A robot vacuum's corner brush sits at the end of a swinging arm with a gear train inside. This piece is the arm's lower half. Datum: swing axis at x = 0, the brush along +x, the room's floor at z = 0.

- Three gears, 19.2 mm over their tips, at x = 0, 18 and 36, from z = 11.7 to 14.7.
- The last gear has a 7 mm journal that runs down through this piece to the brush hub, whose top is at z = 9.7.
- The middle gear's journal runs up into the upper half; below its teeth it has none.
- A fixed washer, 8 mm across, from z = 14 to 14.8, has its centre 20.5 mm from the swing axis. The round end at x = 0 swings past it.
- The upper half closes it at z = 15. Its outline has radii of 16.5 at x = 0 and 11.6 at x = 36, joined by tangents.
- Posts of the upper half: 4.3 mm, with 1.8 mm pilot holes, ending at z = 11.5, at (11.5, ±11.4) and (27, ±9.1).
- Brush torque 0.04 N m, 0.15 when jammed.
- Grit, hair, damp, knocks against furniture.
- 60,000 a year.

Height is scarce: 5.3 mm from the brush hub to the upper half. I make a shallow tray from z = 10 to 15, which leaves 0.3 mm over the hub. Its floor is 1.5 mm, so the gears clear it by 0.2.

The outline follows the upper half, but for the round end at x = 0. There 16.5 mm would be too wide: the fixed washer's edge lies 20.5 - 4 = 16.5 mm from the swing axis, so the arm would rub on it. The outside radius there is 16.2 mm, which clears the washer by 0.3 and leaves a wall of 1.1, growing to 1.4 at the brush. Walls of 1.4 mm leave about 0.6 mm round the last gear's tips, and a 0.7 mm radius at their foot stiffens them without touching the teeth. Alone it would foul the upper half's posts, which stand only 0.09 and 0.26 mm from the walls: they would land on the radius and hold the halves about 0.3 mm apart. So each screw hole has a 4.6 mm recess round it, from z = 15 down to the floor at 11.5, with the walls' draft. The recesses at x = 11.5 cut 0.06 mm into the walls, which still leaves 1.1.

The journal runs directly in a 7.22 mm hole. A jam gives 0.15 / 0.009 = 17 N, which on 7 x 1.5 mm is 1.6 MPa, so no bush is needed. The floor is closed at the middle gear's axis: no journal would fill a hole there, so it would let grit and hair straight into the gears.

Glass-filled nylon keeps such thin walls stiff when the arm meets a chair leg. Four 2.5 mm holes take screws from below into the posts. Everything draws upward, so a plain two-plate mould will do.

CAD program (CadQuery, mm):

```python
"""Side arm."""

import math
import cadquery as cq


def polar(radius, angle, about=(0, 0)):
    return (about[0] + radius * math.cos(math.radians(angle)), about[1] + radius * math.sin(math.radians(angle)))


DRAFT = 1
FINE_COVE = 0.7
SMALL_SCREW = 2.2
CLEAR = {SMALL_SCREW: 2.5}
BELLY = 10
MODULE = 0.6
ARM_TEETH = 30
ARM_STAGE = MODULE * ARM_TEETH
SIDE_Z = (BELLY, 15)

ARM_SHAFTS = [(k * ARM_STAGE, 0) for k in range(3)]
ARM_SCREWS = [(x, side * y) for x, y in ((11.5, 11.4), (1.5 * ARM_STAGE, 9.1)) for side in (1, -1)]


def arm_plan(level, inset=0, relief=0):
    """The upper half's outline; relief draws in only the round end at x = 0."""
    big, small, length = 16.5 - inset - relief, 11.6 - inset, 2 * ARM_STAGE
    touch = math.degrees(math.acos((big - small) / length))
    return (
        cq.Workplane("XY", origin=(0, 0, level))
        .moveTo(*polar(big, touch))
        .threePointArc((-big, 0), polar(big, -touch))
        .lineTo(*polar(small, -touch, (length, 0)))
        .threePointArc((length + small, 0), polar(small, touch, (length, 0)))
        .close()
    )


low, top = SIDE_Z
floor = low + 1.5

arm = arm_plan(top, relief=0.3).extrude(low - top, taper=DRAFT)  # swings clear of the fixed washer

# A pocket whose floor meets its walls in a radius.
hollow = arm_plan(top, 1.4).extrude(floor - top, taper=DRAFT).faces("<Z").edges().fillet(FINE_COVE)
arm = arm.cut(hollow)

# lets the upper half's posts down to the floor
posts = (
    cq.Workplane("XY", origin=(0, 0, top))
    .pushPoints(ARM_SCREWS)
    .circle(4.6 / 2)
    .extrude(floor - top, taper=DRAFT)
)
arm = arm.cut(posts)

holes = (
    cq.Workplane("XY", origin=(0, 0, low))
    .pushPoints(ARM_SHAFTS[2:])
    .circle(7.22 / 2)
    .extrude(floor - low)
    .pushPoints(ARM_SCREWS)
    .circle(CLEAR[SMALL_SCREW] / 2)
    .extrude(floor - low)
)
arm = arm.cut(holes)

result = arm
```
